Burners and fans make the gas pressure pulse, and the gauge's pointer would flutter. We want a small restrictor in the inlet that a fitter can take out with a screwdriver and clean.

It sits in the end of the gauge's spigot, which is 6 mm across. Measured inward from the spigot's end face, the hole is tapped M4 x 0.7 for 6.5 mm and continues at 3.3 mm diameter to 9 mm. A 2.5 mm passage leads on from there. Nothing may stand proud of the end face.

The gas is dry air or natural gas at up to 10 kPa and is a dead end, so there is no steady flow and almost no load. Expect some dust. 8,000 a year.

With no steady flow, a small hole costs no pressure at rest; it only slows changes. I use a 0.5 mm orifice, which has 1/25 of the area of the 2.5 mm passage behind it.

The body is an M4 screw 5 mm long, turned from 316 bar because it stands in the gas. It fits wholly within the 6.5 mm of thread, so it can sit flush with the spigot's end. Both ends have 0.5 mm chamfers to start the thread. It has no head or seat to tighten against there, and shaking could work a dry screw out past the end face, so I hold it with a drop of removable thread locker on its thread, kept clear of the orifice. A screwdriver still turns it out. After each cleaning the fitter wipes the old locker off the threads and puts on a fresh drop.

A 0.5 mm drill should not have to go through 5 mm of stainless steel. A 1.5 mm bore, 3 mm deep from the outer end, leaves only about 1.7 mm of fine hole to drill and to clean. A slot 0.6 mm wide and 1 mm deep across that end takes the screwdriver.

CAD program (OpenSCAD, mm):

```openscad
// Damper. z = 0 is its inner end; the slotted outer end, at z = DAMPER_L, sits flush with the spigot's end face.
// Removable thread locker on the M4 thread holds it there; renew it after each cleaning.

$fn = 96;
eps = 0.01;

DAMPER_D = 4;
DAMPER_L = 5;
DAMPER_SLOT = [0.6, 1];
ORIFICE_D = 0.5;
DAMPER_BORE = 1.5;
DAMPER_BORE_L = 3;

// A solid of revolution about Z, from the [diameter, z] corners of its outside.
module turned(outline) {
    rotate_extrude()
        polygon(concat(
            [[0, outline[0][1]]],
            [for (p = outline) [p[0] / 2, p[1]]],
            [[0, outline[len(outline) - 1][1]]]
        ));
}

// The room of a blind drilled hole, down from z = 0.
module drilled(d, depth, angle = 118) {
    turned([[0, -depth - d / 2 / tan(angle / 2)], [d, -depth], [d, eps]]);
}

DAMPER = [[DAMPER_D - 1, 0], [DAMPER_D, 0.5], [DAMPER_D, DAMPER_L - 0.5], [DAMPER_D - 1, DAMPER_L]];

module damper() {
    difference() {
        turned(DAMPER);
        translate([0, 0, -eps])
            cylinder(d = ORIFICE_D, h = DAMPER_L + 2 * eps);
        translate([0, 0, DAMPER_L]) {
            drilled(DAMPER_BORE, DAMPER_BORE_L);
            translate([-DAMPER_D / 2 - eps, -DAMPER_SLOT[0] / 2, -DAMPER_SLOT[1]])
                cube([DAMPER_D + 2 * eps, DAMPER_SLOT[0], DAMPER_SLOT[1] + eps]);
        }
    }
}

damper();
```
